A small side window in a wafer machine stands between a post and a mast, 130.9 mm apart. We need a sill under it and a lintel over it, preferably one part for both: 50 a year.

Datum is the middle of the gap, at the outer face of the frame. The pane is 3 mm thick, weighs about 0.16 kg and has its mid-plane 10 mm in. Its lower edge stands 16 mm above the deck. Its upper edge rises 3.6 mm past the lintel's underside, which lies 20 mm below the cap plate.

The deck has M3 threads at x = ±58.4, 15.5 mm in. The cap plate has countersunk 3.4 mm holes at the same places; their M3 screws take nuts under the lintel. Post and mast are 20 mm deep or more here. The parts carry only the pane and are wiped down with cleaning fluid.

The pane needs a groove and the screws need a way past it; those two set the section. It is 20 × 20 mm, extruded in 6063-T6, sawn to length and anodised. It is 130.4 ± 0.2 mm long, 0.5 mm less than the gap: at the full 130.9 mm it would have no play, and a bar sawn slightly long wouldn't go in between post and mast.

A slot 3.4 mm wide and 4 mm deep runs along both the upper and the lower edge. It gives the 3 mm pane 0.4 mm of play, and it lets one part serve as sill or lintel.

Two 3.4 mm holes pass through the full height, 116.9 mm apart, 6.75 mm from the ends and 15.5 mm from the outer face. That line keeps them beside the slot, which ends at 11.7 mm. One mouth is countersunk, so the sill's screw heads lie flush.

A 9 × 6 mm void lightens the middle. It sits 2 mm off centre, toward the outer face, which leaves 1.3 mm of metal beside the screw holes. Above and below it, 3 mm remains to the slots.

CAD program (build123d, mm):

```python
"""Sill or lintel of the side window, drawn upside down: z = 0 is its upper face in use, where the screws enter. y = 0 is the outer face."""

import math
from build123d import *

GANTRY = 360
BEAM = 20
CORNER_FACE = 15
GANTRY_REAR = 325
BOX_X = -575
MAST_X = (-360, 320)
MAST_W = 80
MAST_D = 40
PANE_SLOT = 3.4
PANE_DEEP = 4
BEAM_HOLE_Y = 15.5
BEAM_HOLE_IN = 7  # from post and mast
END_PLAY = 0.5  # the bar is this much shorter than the gap, so that it goes in
CLEARANCE = {3: 3.4, 4: 4.5, 5: 5.5, 6: 6.6, 8: 9}
UP = (0, 0, 1)
TAN = math.tan(math.radians(22.5))


def level(spots, z):
    return [(x, y, z) for x, y in spots]


def aim(point, way):
    """The place of a screw or drill that goes in at point along way."""
    return Plane(point, z_dir=-Vector(way)).location


def profile(points, edge=0.5):
    """Half the section (radius, z) of a round piece, anticlockwise, with its square outer corners chamfered."""
    corners = []
    for a, b, c in zip(points[-1:] + points[:-1], points, points[1:] + points[:1]):
        before, after = Vector(b) - Vector(a), Vector(c) - Vector(b)
        size = min(edge, before.length / 2.5, after.length / 2.5)
        if size and b[0] > 0 and before.normalized().cross(after.normalized()).Z > 0.99:
            corners += [Vector(b) - before.normalized() * size, Vector(b) + after.normalized() * size]
        else:
            corners.append(Vector(b))
    return Face(Wire.make_polygon([(p.X, 0, p.Y) for p in corners]))


def hole(points, way, d, depth, sink=0, thread=0, pitch=0, blind=False, reamed=False):
    """Holes from points along way. sink: a 90 degree countersink of that diameter. A blind thread or reamed hole has its pilot beyond it."""
    mouth = [(sink / 2, 0), (d / 2, (d - sink) / 2)] if sink else [(d / 2, 0)]
    core, beyond = ((d - pitch) / 2, 2.5 * pitch) if thread else (d / 2 - 0.1, 0.6)
    end = [(core, -depth), (core, -depth - beyond), (0, -depth - beyond - 0.6 * core)] if blind and (thread or reamed) else [(0, -depth - 0.3 * d * blind)]
    cutter = Solid.revolve(profile([(0, 0), *mouth, (d / 2, -depth), *end], 0), 360, Axis.Z)
    with Locations(*[aim(p, way) for p in points]):
        add(cutter, mode=Mode.SUBTRACT)


def clear(m, points, way, depth, sunk=False):
    hole(points, way, CLEARANCE[m], depth, sink=2.24 * m * sunk)


GANTRY_SIDE = GANTRY * TAN
PORT_BEAM = 2 * (GANTRY_SIDE - CORNER_FACE)
BEAM_L = {"Port": PORT_BEAM, "Panel": -GANTRY - BOX_X - BEAM, "Side": GANTRY_REAR + GANTRY_SIDE - 2 * BEAM,
          "Rear": MAST_X[0] - MAST_W / 2 - BOX_X - BEAM, "Return": GANTRY_REAR - MAST_D - PORT_BEAM / 2 - BEAM, "Mast": MAST_X[1] - MAST_X[0] - MAST_W}


def beam_holes(kind):
    return [(s * (BEAM_L[kind] / 2 - BEAM_HOLE_IN), BEAM_HOLE_Y) for s in (-1, 1)]


kind = "Return"

with BuildPart() as bar:
    with BuildSketch(Plane.YZ):
        with Locations((BEAM / 2, BEAM / 2)):
            RectangleRounded(BEAM, BEAM, 1)
            with Locations((-2, 0)):
                RectangleRounded(9, 6, 1.5, mode=Mode.SUBTRACT)
            with GridLocations(1, BEAM, 1, 2):
                Rectangle(PANE_SLOT, 2 * PANE_DEEP, mode=Mode.SUBTRACT)
    extrude(amount=(BEAM_L[kind] - END_PLAY) / 2, both=True)
    clear(3, level(beam_holes(kind), 0), UP, BEAM, sunk=True)

result = bar.part
```
